- Job: close the rear of a servo motor's housing, hold the floating rear bearing and carry the feedback unit, which stands 126 mm out behind and gets knocked in transport.
- Datum: the housing's rear face, on the shaft axis.
- Housing: bore 170 mm diameter, 8.5 mm deep; M8 threads at (±57, ±78); a 4 mm pin at (0, -90.5) stands out 2.5 mm.
- Bearing: 62 mm outside, from 2 mm before the datum to 14 mm behind it. A wave washer 1.5 mm high presses on its rear with 180 N. Radial load 300 N.
- Shaft behind the bearing: 24 mm.
- Feedback housing: spigot 117.9 mm diameter, 6.3 mm long, with a 2 mm O-ring round it, seated 20 mm behind the datum; four M5 screws on a 98 mm circle at 45 degrees, and a 4 mm clocking pin on that circle, level with the axis, on the left seen from behind.
- Spray outside, about 105 C at the hub. 3,000 needed yearly.

The loads are small, but the feedback unit hangs far out, so stiffness between rim and hub matters more than strength. A ribbed die casting in A380 gives that with little metal.

The plate is 190 mm in diameter and 8 mm thick, thinned to 5 mm between 24 triangular ribs. These run from the rim up to a hub 132 mm across and add cooling surface. The M8 screws lie partly outside the disc, so four ears carry them.

Both fits are turned. The spigot measures 169.9 x 8 mm and has a groove for a 3 mm O-ring. The bearing's bore is 62.02 mm, slightly loose so that the outer ring can slide, and its floor lies 15.5 mm behind the datum to back the washer.

At the rear, a recess 118 mm in diameter and 6 mm deep takes the feedback housing. Its threads are blind and lie inside the O-ring on that housing's spigot, so no screw hole leads water in.

The part in CadQuery (millimetres):

```python
"""Rear shield."""

import math
import cadquery as cq

FLANGE_T = 17
HOUSING_L = 343
SHIELD_L = 26
HOUSING_X = -FLANGE_T
SHIELD_X = HOUSING_X - HOUSING_L
STOCK = 0.6                     # machining stock on the die castings
CORED_LEAD = 9                  # depth of the cast leads for tapped holes
LEAD_IN = 0.5
JIG_POINT = 118                 # of the twist drills in the jigs
PLAY = 0.05                     # a side, off each spigot
PITCH = {2.5: 0.45, 3: 0.5, 4: 0.7, 5: 0.8, 8: 1.25, 10: 1.5}
TAP_DRILL = {2.5: 2.05, 3: 2.5, 4: 3.3, 5: 4.2, 8: 6.8, 10: 8.5}
CLEARANCE = {2.5: 2.9, 3: 3.4, 4: 4.5, 5: 5.5, 8: 9}
TIE_POINTS = [(u * 57, v * 78) for u, v in ((1, 1), (-1, 1), (-1, -1), (1, -1))]
PIN_D = 4
PIN_SEAT = 6
PIN_HOLE_D = 4.1
REGISTER_R = 85
SPIGOT_L = 8
SHIELD_R, SHIELD_T, SHIELD_HUB_R, SHIELD_RIBS, EAR_R = 95, 8, 66, 24, 9.5
POCKET_CORNER, RIB_BLEND = 2, 1
REAR_BEARING, REAR_BEARING_X, WAVE_H = (30, 62, 16), -358, 1.5  # 6206
WAVE_X = REAR_BEARING_X - REAR_BEARING[2] - WAVE_H
FEEDBACK_SPIGOT_R, FEEDBACK_SPIGOT_L = 59, 6
FEEDBACK_SCREW_R, FEEDBACK_THREAD = 49, 9.5
SHIELD_PIN, SHIELD_PIN_OUT = (0, -90.5), 2.5  # clocks the shield on the housing
FEEDBACK_PIN = (FEEDBACK_SCREW_R, 0)  # clocks the feedback housing on the shield
RIM_R = 70
O_RING_GROOVE = {3: (2.4, 4), 2: (1.6, 2.65)}  # cord: depth, width, for 20% squeeze
O_RING_LEAD = {3: (0.9, 1.8), 2: (0.7, 1.4)}  # cord: width and length of the cone that eases it into a bore


def spigot(radius, face, end, reach):
    """The turned outline of a spigot."""
    way = math.copysign(1, face - end)
    return [(radius - PLAY - 0.8, end), (radius - PLAY, end + way * 0.8), (radius - PLAY, face), (reach, face)]


def bore(radius, mouth, floor, inner, lead=(LEAD_IN, LEAD_IN)):
    """The turned outline of a bore with its lead-in."""
    way = math.copysign(1, floor - mouth)
    return [(radius + lead[0], mouth), (radius, mouth + way * lead[1]), (radius, floor), (inner, floor)]


SHIELD_SPIGOT = spigot(REGISTER_R, 0, SPIGOT_L, 108)
SHIELD_SEAT = bore(REAR_BEARING[1] / 2 + 0.01, 3, WAVE_X - SHIELD_X, 23.5)
SHIELD_RECESS = bore(FEEDBACK_SPIGOT_R, -SHIELD_L, FEEDBACK_SPIGOT_L - SHIELD_L, 16, O_RING_LEAD[2])


def circle_of(radius, count, first=0):
    """Locations around a circle, each turned to face outward."""
    return [cq.Location((0, 0, 0), (0, 0, 1), first + k * 360 / count) * cq.Location((radius, 0, 0)) for k in range(count)]


def copies(shape, places):
    return cq.Compound.makeCompound([shape.moved(place) for place in places])


def rounding(before, corner, after):
    """Start, middle and end of the arc that rounds a corner; the bare corner if it has no radius."""
    tip = cq.Vector(*corner[:2])
    if len(corner) == 2:
        return [tip]
    back, on = ((cq.Vector(*p[:2]) - tip).normalized() for p in (before, after))
    half, radius = back.getAngle(on) / 2, corner[2]
    return [tip + back * (radius / math.tan(half)),
            tip + (back + on).normalized() * (radius / math.sin(half) - radius),
            tip + on * (radius / math.tan(half))]


def outline(corners):
    """A closed XZ outline through (u, v) corners; a third number rounds that corner."""
    path = cq.Workplane("XZ")
    for k, corner in enumerate(corners):
        bend = rounding(corners[k - 1], corner, corners[(k + 1) % len(corners)])
        start = bend[0]
        path = path.lineTo(start.x, start.y) if k else path.moveTo(start.x, start.y)
        if len(bend) == 3:
            path = path.threePointArc((bend[1].x, bend[1].y), (bend[2].x, bend[2].y))
    return path.close()


def above(path, z):
    """All that lies between a turned outline and the level z: what the tool takes away."""
    return outline(path + [(path[-1][0], z), (path[0][0], z)])


def band(inner, outer, z0, z1):
    """The section of a plain ring."""
    return outline([(inner, z0), (outer, z0), (outer, z1), (inner, z1)])


def seal_groove(radius, middle, cord):
    depth, width = O_RING_GROOVE[cord]
    return band(radius - depth, radius + 1, middle - width / 2, middle + width / 2)


def drill_depth(d, thread):
    return thread + 2.5 * PITCH[d]


def tapped_hole(d, thread):
    """A blind tapped hole along -Z with its drill point."""
    core, depth = TAP_DRILL[d] / 2, drill_depth(d, thread)
    return outline([(0, 1), (d / 2, 1), (d / 2, -thread), (core, -thread), (core, -depth),
                    (0, -depth - core * math.tan(math.radians(20)))]).revolve().val()


def drilled_hole(d, depth, point=140):
    """A blind hole along -Z with its drill point."""
    return outline([(0, 1), (d / 2, 1), (d / 2, -depth),
                    (0, -depth - d / 2 / math.tan(math.radians(point / 2)))]).revolve().val()


def upward(z):
    """Holes placed here are drilled along +Z."""
    return cq.Location((0, 0, z), (0, 1, 0), 180)


def shield_rib():
    """One of the triangular ribs between hub and rim."""
    sections = [
        cq.Sketch().push([((reach + 62.5) / 2, 0)]).rect(reach - 62.5, width).reset()
        .vertices().fillet(1.1).reset().moved(cq.Location((0, 0, z)))
        for z, reach, width in ((-4, SHIELD_R - 0.8, 3.9), (-SHIELD_T + 0.3, SHIELD_R - 1.2, 3.7), (0.5 - SHIELD_L, SHIELD_HUB_R + 1.5, 2.7))
    ]
    return cq.Workplane("XY").placeSketch(*sections).loft(ruled=True).val()


def shield_pockets():
    """The pockets between the ribs, widening downward by 8 degrees."""
    # drawn smaller by the corner radius, then grown to round the corners
    cores = (
        cq.Sketch()
        .circle(SHIELD_R - 4.5 - POCKET_CORNER)
        .circle(SHIELD_HUB_R - 6 + POCKET_CORNER, mode="s")
        .push(TIE_POINTS).circle(EAR_R + POCKET_CORNER, mode="s").reset()
        .push(circle_of(0, SHIELD_RIBS)[:SHIELD_RIBS // 2])
        .rect(2 * SHIELD_R, 4.2 + 2 * POCKET_CORNER, mode="s").reset()
    )
    top, depth = 3 - SHIELD_T, 3.5
    draft = depth * math.tan(math.radians(8))
    pockets = []
    for core in cores:
        wire = core.outerWire()
        pockets.append(cq.Solid.makeLoft([
            wire.offset2D(POCKET_CORNER)[0].moved(cq.Location((0, 0, top))),
            wire.offset2D(POCKET_CORNER + draft)[0].moved(cq.Location((0, 0, top - depth))),
        ], True))
    return cq.Compound.makeCompound(pockets)


def shield_casting():
    """Origin on the face that meets the housing."""
    floor, seat, end = FEEDBACK_SPIGOT_L - SHIELD_L - STOCK, WAVE_X - SHIELD_X, -SHIELD_L - STOCK
    plate = (
        cq.Sketch().circle(SHIELD_R)
        .push(TIE_POINTS).circle(EAR_R).reset().clean()
        .vertices().filter(lambda v: abs(v.Y) > 1 and abs(math.hypot(v.X, v.Y) - SHIELD_R) < 0.01)
        .fillet(5).reset()
    )
    hub = outline([(17, floor), (17.4, seat - 0.7), (24, seat - 0.7), (24.3, seat + STOCK), (29.9, seat + STOCK, 0.5), (30.6, 3), (36.5, 3, 1),
                   (37.2, seat, 2), (60, seat, 2), (61, STOCK, 1.5), (SHIELD_HUB_R + 2.5, STOCK), (SHIELD_HUB_R + 2.5, -5), (SHIELD_HUB_R, -5, 2),
                   (SHIELD_HUB_R - 0.7, end), (58.5, end), (58.1, floor, 0.5)]).revolve()
    register = outline([(76.5, 0), (76.5, STOCK), (78.5, STOCK, 1.5), (79, SPIGOT_L, 1), (REGISTER_R + 0.5, SPIGOT_L),
                        (REGISTER_R + 0.8, STOCK), (REGISTER_R + 0.8, 0)]).revolve()
    casting = (
        cq.Workplane(cq.Plane(origin=(0, 0, STOCK), xDir=(1, 0, 0), normal=(0, 0, -1)))
        .placeSketch(plate).extrude(SHIELD_T + STOCK, taper=2)
        .faces("<Z").edges().chamfer(0.7)
        .cut(shield_pockets())
        .cut(cq.Workplane("XY").circle(SHIELD_HUB_R - 3).extrude(SHIELD_L, both=True))
        .union(hub)
        .union(register)
        .union(copies(shield_rib(), circle_of(0, SHIELD_RIBS)))
    )
    casting = (
        casting.edges()
        .filter(lambda e: abs(e.startPoint().z - e.endPoint().z) > 10
                and abs(math.hypot(e.Center().x, e.Center().y) - SHIELD_HUB_R) < 1)
        .fillet(RIB_BLEND)
    )
    bosses = (  # inner ribs and bosses
        cq.Sketch()
        .push(circle_of(FEEDBACK_SCREW_R, 8)).rect(29, 3.6).reset()
        .vertices().fillet(1.2).reset()
        .push([FEEDBACK_PIN, *circle_of(FEEDBACK_SCREW_R, 4, 45)]).circle(5.4).reset()
        .clean()
    )
    base = cq.Workplane("XY", origin=(0, 0, floor))
    return (
        casting
        .union(cq.Workplane("XY", origin=(0, 0, seat - 1)).placeSketch(bosses).extrude(12, taper=2))
        .cut(base.pushPoints(circle_of(FEEDBACK_SCREW_R, 4, 45)).circle(2).extrude(CORED_LEAD, taper=3))
        .cut(cq.Workplane("XY", origin=(0, 0, floor)).pushPoints([FEEDBACK_PIN]).circle(1.6).extrude(PIN_SEAT, taper=3))
    )


recess_floor = upward(FEEDBACK_SPIGOT_L - SHIELD_L)

shield = (
    shield_casting()
    .cut(above(SHIELD_SPIGOT, SPIGOT_L + 1).revolve())
    .cut(seal_groove(REGISTER_R, SPIGOT_L / 2, 3).revolve())
    .cut(above(SHIELD_SEAT, SPIGOT_L).revolve())
    .cut(above([(RIM_R, -SHIELD_L)] + SHIELD_RECESS, -SHIELD_L - 1).revolve())
    .cut(cq.Workplane("XY").pushPoints(TIE_POINTS).circle(CLEARANCE[8] / 2).extrude(SHIELD_L, both=True))
    .cut(copies(tapped_hole(5, FEEDBACK_THREAD), [recess_floor * place for place in circle_of(FEEDBACK_SCREW_R, 4, 45)]))
    .cut(copies(drilled_hole(PIN_D, PIN_SEAT), [cq.Location((*FEEDBACK_PIN, 0)) * recess_floor]))
    .cut(copies(drilled_hole(PIN_HOLE_D, SHIELD_PIN_OUT + 0.5, JIG_POINT), [cq.Location((*SHIELD_PIN, 0))]))
)

result = shield
```
